- Lifting handle of a 10 kg sewer crawler. A rope hooks into its middle; in the pipe it lies folded to the rear.
- Datum: the pivot axis, which runs across the body at its centre plane.
- Pivots: one 5.95 mm pin each side. Washers on the pins end 38.3 mm from the centre plane.
- Body: 70 mm wide, ending 173.5 mm behind the pivot, with its deck 4.3 mm below the axis. The folded handle must reach past that end, so a hand can grip it.
- Swing: 178°, from the rear over upright to the front.
- Stops: each side carries an inward nub with a 2.48 x 1.5 mm shank, 152.5 mm behind the pivot and 2.8 mm above it.
- Room: 55 mm to each side of the centre plane.
- Load: 270 N snatch at the middle, along the handle.
- Sewage and grit. 200 a year.

The handle must be slim beside the body yet spring back after a snatch. I cut a flat blank from 3 mm strip by laser and bend it into a U, which needs no special tool.

The arms stand 76.8 mm apart inside, 0.1 mm off the washers each side. They run straight past the body's end, and the half-round bow starts behind it. The total reach is 216 mm, which leaves about 39 mm for a hand.

Each arm carries 135 N. In the bow that bends the 12 x 3 mm section with at most 135 x 39.9 = 5390 N mm; divided by 18 mm³ this is 300 MPa. Annealed stainless yields near 200 MPa, so I use half-hard 301.

The pivot holes are 6.2 mm, loose enough to turn with grit about. Net section there is 5.8 x 3 mm, only 8 MPa. The arm ends are rounded to 4.5 mm. The nub seats are blind, 2.5 mm wide and 1.6 mm deep, so the outside stays smooth.

The model, in build123d:

```python
"""Bail. Origin: the middle of its pivot."""

import math
from build123d import *

Y = Vector(0, 1, 0)
SIDES = (-1, 1)  # right, left
DRILL_POINT, JIG_POINT = 140, 118
CLIP_X = -140.5
BAIL_X = 12
BAIL_REACH = 216
BAIL_W = 12
BAIL_T = 3
BAIL_IN = 38.4
BAIL_PIN_D = 6
BAIL_END_R = 4.5
BAIL_HOLE = BAIL_PIN_D + 0.2
NUB_SHANK = (2.5, 1.5)
NUBS = [(CLIP_X - BAIL_X, s * BAIL_IN, 2.8) for s in SIDES]


def half_section(*points):
    """The face that a turned shape is revolved from: corners (diameter, z); a third number chamfers that corner."""
    places, outline = [Vector(p[0] / 2, 0, p[1]) for p in points], []
    for k, (point, here) in enumerate(zip(points, places)):
        near = (places[k - 1], places[(k + 1) % len(places)])
        outline += [here + (other - here).normalized() * point[2] for other in near] if len(point) > 2 else [here]
    return Face(Wire.make_polygon(outline))


def holes(points, out, steps):
    """Holes at points on a face that looks toward out; steps are their (diameter, depth) from the mouth down."""
    tool = Solid.revolve(half_section((0, -steps[0][1]), *[(d, -deep) for d, deep in steps]), 360, Axis.Z)
    add([Plane(p, z_dir=out) * tool for p in points], mode=Mode.SUBTRACT)


def plain(d, depth, lead=0):
    return [(d + 2 * lead, 0), (d, lead)][not lead:] + [(d, depth), (0, depth)]


def drilled(d, depth, point=DRILL_POINT):
    return [(d, 0), (d, depth), (0, depth + d / 2 / math.tan(math.radians(point / 2)))]


bow = BAIL_IN + BAIL_T - BAIL_REACH
with BuildPart() as p:
    with BuildSketch():
        with Locations((bow, 0)):
            Circle(BAIL_IN + BAIL_T)
            Circle(BAIL_IN, mode=Mode.SUBTRACT)
            Rectangle(BAIL_REACH, BAIL_REACH, align=(Align.MIN, Align.CENTER), mode=Mode.SUBTRACT)
        with Locations([(bow, s * (BAIL_IN + BAIL_T / 2)) for s in SIDES]):
            Rectangle(BAIL_W / 2 - bow, BAIL_T, align=(Align.MIN, Align.CENTER))
    extrude(amount=BAIL_W / 2, both=True)
    fillet(p.edges().filter_by(Axis.Y).group_by(Axis.X)[-1], BAIL_END_R)
    holes([(0, BAIL_IN + BAIL_T, 0)], Y, plain(BAIL_HOLE, 2 * (BAIL_IN + BAIL_T)))
    for s, nub in zip(SIDES, NUBS):
        holes([nub], -s * Y, drilled(NUB_SHANK[0], NUB_SHANK[1] + 0.1, JIG_POINT))

result = p.part
```
